When a short circuit pulls in the armature of a breaker pole, this part carries the blow to the trip lever and, through it, knocks the contact open, which takes about 26.5 N x 5.2 mm / 17.8 mm = 8 N. Measured from the armature's face at rest, the steel core begins at 2.7 mm with a well 3.1 mm wide, has the well's floor at 7.5 mm and a 1.7 mm bore from there to 10.5 mm, and the lever waits at 15.1 mm; a return spring, 2.9 mm outside and 2.3 mm inside, stands on that floor and needs 6.5 mm at rest, and the stroke must end at 2.6 mm, before the armature touches the core. The open contact stands 5.6 mm from the yoke with up to 440 V between them, a distance this part must not shorten electrically; 1,000,000 are needed a year.

Steel would be the obvious choice for something that strikes, but a steel stem would reach almost 5 mm beyond the yoke and shorten the gap to the open contact. A moulded pin of PBT-GF30 insulates, and it is strong enough: 8 N on a 1.4 mm stem is 8 / 1.5 mm² = 5 MPa. The shock itself remains to be tested.

Three diameters do the work:

- **Head, 2.9 mm across and 1 mm thick:** it lies on the armature and takes the spring, leaving it 6.5 mm. It still enters the 3.1 mm well at the end of the stroke.
- **Shoulder, 2 mm across, ending at 4.9 mm:** it guides the spring from inside. After 2.6 mm it lands on the well's floor, so the armature stops 0.1 mm short of the core.
- **Stem, 1.4 mm across, ending at 15 mm:** it runs freely in the 1.7 mm bore and stands 0.1 mm off the lever.

The model, in build123d:

```python
"""Striker. Origin where its head lies on the armature."""

from build123d import *

CORE_WELL = 4.8
AIR_GAP = 2.7
STROKE = 2.6
STRIKER_D = 1.4
STRIKER_L = 15
STRIKER_HEAD = 1
STRIKER_SPRING = (0.3, 2.9, 8, 9.6, CORE_WELL + AIR_GAP - STRIKER_HEAD)


def rect(x0, x1, y0, y1, grow=0, mode=Mode.ADD):
    with Locations(((x0 + x1) / 2, (y0 + y1) / 2)):
        Rectangle(abs(x1 - x0) + 2 * grow, abs(y1 - y0) + 2 * grow, mode=mode)


with BuildPart() as part:
    with BuildSketch(Plane.XZ):
        rect(0, STRIKER_D / 2, -STRIKER_L, 0)
        rect(0, 1, STROKE - AIR_GAP - CORE_WELL, 0)  # guides the spring, and lands first so that the armature can't stick
        rect(0, STRIKER_SPRING[1] / 2, -STRIKER_HEAD, 0)
    revolve(axis=Axis.Z)

result = part.part
```
